Oil leaves a pump's cylinder past a ball check valve. This screwed-in part closes the valve's chamber, backs its spring and connects the outgoing tube.

- Port in the cylinder: M10x1, thread 9.5 mm deep, flat floor at 12 mm.
- Seal: a soft copper ring, 5.2 x 8.9 x 1 mm, lying on that floor.
- Ball: 3 mm, on a seat of 2 mm bore flush with the floor. It lifts 0.5 mm and must be kept near the axis.
- Spring on the ball: 2.8 mm outside, 3.8 long when free, about 3.0 when fitted.
- Tube: 3.175 mm, with a twin-ferrule nut threaded 5/16-20 UN over 7.5 mm.
- Pressure: up to 675 bar, pulsing.
- Clean oil, inside a dry hull. 80 a year.

At 675 bar the sealing ring sees up to 4.2 kN trying to push the part out of its port. I use 42CrMo4, turned from bar with a milled hexagon; in clean oil it needs no stainless grade.

Only one face may bottom, so the 8.5 mm nose presses the copper ring while the hexagon stays 1.5 mm off the cylinder. About 7.5 mm of M10x1 engages.

A 4 mm pocket, 4 deep, opens in the nose. With the 1 mm ring it puts the spring's rest 5 mm above the seat, which sets the fitted length at 3.0 mm, and its wall keeps the ball within 0.5 mm of the axis. Round the pocket the nose sees about 106 MPa of hoop stress. A 2 mm bore leads on.

The other end is a 10 mm nipple with the UN thread, a socket 3.25 mm wide and 6.4 deep for the tube, and a 40 degree cone that closes the ferrule. Both threads end in a relief groove. The hexagon is 14 mm across flats.

The part in FreeCAD (millimetres):

```python
"""Outlet valve body."""

import math

import FreeCAD as App
import Part
from FreeCAD import Vector

PORT_D = 10
PORT_DEPTH = 12
COPPER_RING = (5.2, 8.9, 1)  # DIN 7603 A 5 x 9, centred by the port's bore; the valve body's nose presses it on the floor
CHECK_GAP, CHECK_NOSE_D, CHECK_THREAD, CHECK_NECK, CHECK_POCKET, CHECK_ROOM, CHECK_WAY = 1.5, 8.5, 9.5, 8.4, 4, 5, 2
CHECK_D = 17
CHECK_FLATS = 14
CHECK_HEX = 7
RELIEF = 2
NIPPLE_D = 7.94
NIPPLE_L = 10
NIPPLE_NECK = 6.2
TUBE_SOCKET, TUBE_DEPTH, FERRULE_D, FERRULE_ANGLE = 3.25, 6.4, 4.9, 40  # its socket, and the cone that closes the ferrule onto the tube
CHECK_NOSE = CHECK_GAP + PORT_DEPTH - COPPER_RING[2]
CHECK_ROOF = CHECK_GAP + PORT_DEPTH - CHECK_ROOM


def stepped(z, *steps, edge=0.5):
    """The outline (diameter, z) of steps given as (diameter, end), with a lead-in on each proud corner."""
    outline = []
    for k, (d, end) in enumerate(steps):
        first, last = (not 0 <= n < len(steps) or d - steps[n][0] > 2 * edge + 0.2 for n in (k - 1, k + 1))
        outline += [(d - 2 * edge, z), (d, z + edge)] if first else [(d, z)]
        outline += [(d, end - edge), (d - 2 * edge, end)] if last else [(d, end)]
        z = end
    return outline


def revolved(points):
    """The round piece whose half section has these corners (radius, z)."""
    corners = [Vector(0, r, z) for r, z in points]
    face = Part.Face(Part.makePolygon(corners + corners[:1]))
    return face.revolve(Vector(0, 0, 0), Vector(0, 0, 1), 360)


def turned(outline):
    """A round piece, solid between its outline and the axis."""
    return revolved([(0, outline[0][1]), *[(d / 2, z) for d, z in outline], (0, outline[-1][1])])


def band(inner, outer, z0, z1):
    """A ring or groove."""
    return revolved([(inner / 2, z0), (outer / 2, z0), (outer / 2, z1), (inner / 2, z1)])


def tube_socket(z):
    """The seat of a pressure tube and its ferrule, down from z."""
    cone_height = (FERRULE_D - TUBE_SOCKET) / 2 / math.tan(math.radians(FERRULE_ANGLE / 2))
    return turned([(TUBE_SOCKET, z - TUBE_DEPTH), (TUBE_SOCKET, z - cone_height), (FERRULE_D, z)])


CHECK_BODY = [*stepped(-CHECK_NOSE, (CHECK_NOSE_D, 0), edge=0.3)[:2], *stepped(-CHECK_THREAD, (PORT_D, 0), (CHECK_D, CHECK_HEX), edge=(PORT_D - CHECK_NOSE_D) / 2)]
OUTLET_BODY = CHECK_BODY + stepped(CHECK_HEX, (CHECK_D, CHECK_HEX), (NIPPLE_D, CHECK_HEX + NIPPLE_L), edge=0.7)[-3:]


def make_check_body(outline, roof, way):
    body = turned(outline)
    body = body.cut(band(CHECK_NECK, PORT_D, -RELIEF, 0))

    corner = CHECK_FLATS / 2 / math.cos(math.radians(30))
    points = [Vector(corner * math.cos(math.radians(a)), corner * math.sin(math.radians(a)), 0) for a in range(0, 360, 60)]
    hexagon = Part.Face(Part.makePolygon(points + points[:1])).extrude(Vector(0, 0, CHECK_HEX))
    body = body.cut(Part.makeCylinder(CHECK_D, CHECK_HEX).cut(hexagon))

    body = body.cut(Part.makeCylinder(way / 2, CHECK_NOSE + outline[-1][1], Vector(0, 0, -CHECK_NOSE)))
    body = body.cut(Part.makeCylinder(CHECK_POCKET / 2, CHECK_NOSE - roof, Vector(0, 0, -CHECK_NOSE)))
    return body.removeSplitter()


blank = make_check_body(OUTLET_BODY, CHECK_ROOF, CHECK_WAY)
body = blank.cut(band(NIPPLE_NECK, NIPPLE_D, CHECK_HEX, CHECK_HEX + RELIEF))
body = body.cut(tube_socket(CHECK_HEX + NIPPLE_L))

result = body.removeSplitter()
Part.show(result)
```
